A small air cylinder moves a carton gripper's side plate through this arm. Take the carton's top as height zero and the plate's back as the starting face. Two M6 screws come through the plate at 18 mm height, 16 mm apart. The cylinder's rod lies 67 mm high; its washer, 24 mm across, faces outward 95 mm from the plate. Beyond it a 12 mm bush with a 24 mm head is screwed to the rod, and must be free to float 2 mm each way in the arm. Between plate and rod, screw heads hang down to 31 mm height. The rod pulls with 345 N and pushes with 400 N over a 50 mm stroke. Should a carton swing against the plate, a lock in the cylinder holds the rod from being pulled out with another 400 N on top of the pull. Two per gripper, so 120 a year.

The arm has to run out under the screw heads and then climb to the rod, so it is an L milled from 6061 plate, 30 mm wide. Its foot is 20 mm high and lies between 8 and 28 mm: 8 mm over the carton and 3 mm under the screw heads. That height also gives the M6 threads, 14 mm deep, solid metal all round.

The upright is 10 mm thick and starts 95.3 mm from the plate, which leaves 0.3 mm to the washer. Its 16 mm hole gives the 12 mm bush 2 mm each way, so the rod is not bent when the arm flexes.

An 8 mm radius fills the inner corner. The most that the arm carries is pull and lock together, 345 + 400 = 745 N. Where the radius ends, 745 N × 31 mm = 23.1 N m bends the upright with about 46 MPa, which 6061-T6 bears easily. The outer corner is rounded to 16 mm.

CAD program (build123d, mm):

```python
"""Drive arm. Lies on its side: the foot runs along x from the side plate's back, the upright along y to the rod.

y = 0 is the foot's underside, 8 above the carton's top. Constants in _Z and _TOP are heights over the side plate's
lower edge, where the carton's top is at 202; those in _X count from the gripper's middle.
"""

from build123d import *

PITCH = {3: 0.5, 4: 0.7, 5: 0.8, 6: 1, 8: 1.25, 10: 1.5, 12: 1.75}  # ISO 261 coarse
SHEET = 8  # thickness of the side plate, and of the bar that the cylinder lies on
PLATE_X = 173
ARM_W, ARM_T, ARM_FOOT, ARM_Z, ARM_HOLE = 30, 10, 20, 210, 16  # it passes 8 over a carton that the cups have drawn up
ARM_SCREWS = [(y, ARM_Z + ARM_FOOT / 2) for y in (-8, 8)]
BUSH_PLAY = 0.3
CUP_H = 30
LIP_Z = 189
STEM_HEX = 19
BAR_Z = LIP_Z + CUP_H + STEM_HEX
BAR_TOP = BAR_Z + SHEET
COMPACT_W = 46
COMPACT_ROD = 7
COMPACT_X = 267
COMPACT_Z = BAR_TOP + COMPACT_W / 2
WASHER_T = 2
ARM_X = COMPACT_X + COMPACT_ROD + WASHER_T + BUSH_PLAY
ARM_TOP = COMPACT_Z + ARM_HOLE
EDGE_TAP = 14
TOP = (Align.CENTER, Align.CENTER, Align.MAX)
X = Vector(1, 0, 0)


def facing(at, way, x=None):
    """A place at a point, its z axis along way."""
    return Location(Plane(at, z_dir=way, x_dir=x))


def drill(places, d, depth):
    """Holes into the faces that the places stand on."""
    with Locations(*places):
        Cylinder(d / 2, depth, align=TOP, mode=Mode.SUBTRACT)


def core_depth(d, depth):
    return depth + 3 * PITCH[d]


def tap(places, d, depth):
    """Blind tapped holes."""
    drill(places, d, depth)
    drill(places, d - PITCH[d], core_depth(d, depth))


ARM_REACH, ARM_H, ARM_ROOT = ARM_X - PLATE_X - SHEET, ARM_TOP - ARM_Z, 8

with BuildPart() as arm:
    with BuildSketch() as side:
        Rectangle(ARM_REACH + ARM_T, ARM_H, align=Align.MIN)
        with Locations((0, ARM_FOOT)):
            Rectangle(ARM_REACH, ARM_H, align=Align.MIN, mode=Mode.SUBTRACT)
        fillet(side.vertices().sort_by_distance((ARM_REACH, ARM_FOOT, 0))[0], ARM_ROOT)
        fillet(side.vertices().sort_by_distance((ARM_REACH + ARM_T, 0, 0))[0], 2 * ARM_ROOT)
    extrude(amount=ARM_W / 2, both=True)
    drill([facing((ARM_REACH + ARM_T, COMPACT_Z - ARM_Z, 0), X)], ARM_HOLE, ARM_T)
    tap([facing((0, z - ARM_Z, y), -X) for y, z in ARM_SCREWS], 6, EDGE_TAP)

result = arm.part
```
